This is the small gear on a model helicopter's motor, driving the main rotor's gear.

- Mating gear: acetal, 106 teeth, module 1, 20° pressure angle, profile shift -0.3, 8 mm wide. Nominal centre distance 59 mm, adjustable by 1 mm each way.
- Motor shaft: 5 mm, with a flat 2 mm from its axis. The flat is 6 mm long, and its middle lies 12 mm above the underside of the mating gear.
- Along the shaft there is room from 2 mm below that underside to 18 mm above it. From 13 mm up, the part stands in a 16 mm bore.
- Peak torque 1.13 N m at 14,100 rpm, running dry in dust.
- It must come off with a hand tool.
- 1,000 a year.

A 59 mm centre distance with 106 teeth leaves 12 for this gear. Twelve standard teeth would be undercut, so I shift the profile by +0.3, which also matches the wheel's -0.3 and keeps the centres at 59 mm.

The steel is 16MnCr5: turned, hobbed, then case-hardened, because each tooth meets the wheel almost nine times per turn of the rotor and grit beds into acetal. The bore is ground to 5.02 mm after hardening, so the teeth run true.

The toothed part is 10 mm long and overlaps the 8 mm wheel by 1 mm at each end. Above it is a 10 mm hub, just below the root diameter, so the hob runs out freely. The hub also clears the 16 mm bore. Under the roots 2.5 mm of steel remains.

One M3 set screw, 13 mm up the part, bears on the middle of the shaft's flat and ends flush with the hub.

The model, in FreeCAD:

```python
"""Pinion. z = 0 is its lower end, 1 mm below the underside of the mating gear."""

import math
import FreeCAD as App
import Part
from FreeCAD import Vector

X = Vector(1, 0, 0)
Z = Vector(0, 0, 1)
EDGE = 0.3  # lead-in chamfers
MODULE = 1
PINION_TEETH = 12
TOOTH_SHIFT = 0.3
PINION_BACKLASH = 0.05
MOTOR_SHAFT = 5
PINION_W = 10
PINION_L = 16
PINION_SCREW = 13


def spin(section, degrees=0):
    """Revolves a half section (r, z) about z, its seam at the given angle."""
    points = [polar(r, degrees, z) for r, z in section]
    return Part.Face(Part.makePolygon(points + points[:1])).revolve(Vector(0, 0, 0), Z, 360)


def polar(radius, degrees, z=0):
    return Vector(radius * math.cos(math.radians(degrees)), radius * math.sin(math.radians(degrees)), z)


def gear_outline(teeth, shift, backlash):
    """Involute teeth of 20 degrees, the first on +x."""
    pitch_r, angle = teeth * MODULE / 2, math.radians(20)
    base, tip, root = pitch_r * math.cos(angle), pitch_r + MODULE * (1 + shift), pitch_r - MODULE * (1.25 - shift)

    def half_width(r):
        roll = math.acos(min(base / r, 1))
        thick = (math.pi / 2 + 2 * shift * math.tan(angle) - backlash / MODULE) / teeth
        return math.degrees(thick + math.tan(angle) - angle - math.tan(roll) + roll)

    def spline(points):
        curve = Part.BSplineCurve()
        curve.interpolate(points)
        return curve.toShape()

    radii, edges = [root + (tip - root) * k / 5 for k in range(6)], []
    for k in range(teeth):
        middle, step = 360 * k / teeth, 360 / teeth
        rising = [polar(r, middle - half_width(r)) for r in radii]
        falling = [polar(r, middle + half_width(r)) for r in radii[::-1]]
        edges += [
            spline(rising),
            Part.Arc(rising[-1], polar(tip, middle), falling[0]).toShape(),
            spline(falling),
            Part.Arc(falling[-1], polar(root, middle + step / 2), polar(root, middle + step - half_width(root))).toShape(),
        ]
    return Part.Face(Part.Wire(edges))


PINION_TIP = MODULE * (PINION_TEETH + 2 + 2 * TOOTH_SHIFT)
PINION_HUB, PINION_BORE = 10, MOTOR_SHAFT + 0.02
PINION_BLANK = [
    (PINION_BORE / 2 + EDGE, 0),
    (PINION_TIP / 2 - EDGE, 0),
    (PINION_TIP / 2, EDGE),
    (PINION_TIP / 2, PINION_W - EDGE),
    (PINION_TIP / 2 - EDGE, PINION_W),
    (PINION_HUB / 2, PINION_W),
    (PINION_HUB / 2, PINION_L - EDGE),
    (PINION_HUB / 2 - EDGE, PINION_L),
    (PINION_BORE / 2 + EDGE, PINION_L),
    (PINION_BORE / 2, PINION_L - EDGE),
    (PINION_BORE / 2, EDGE),
]

# the seam lies in a gap between teeth, so that no tooth is split
piece = spin(PINION_BLANK, 180 + 180 / PINION_TEETH)

teeth = gear_outline(PINION_TEETH, TOOTH_SHIFT + 0.002, PINION_BACKLASH).extrude(Z * PINION_W)
gaps = Part.makeCylinder(PINION_TIP, PINION_W).cut(teeth)
piece = piece.cut(gaps)

# M3 set screw, through one wall of the hub
screw_depth = (PINION_HUB - MOTOR_SHAFT) / 2 + 0.3
screw_hole = Part.makeCylinder(3 / 2, screw_depth + 0.6, Vector(PINION_HUB / 2 + 0.3, 0, PINION_SCREW), -X)

result = piece.cut(screw_hole)
Part.show(result)
```
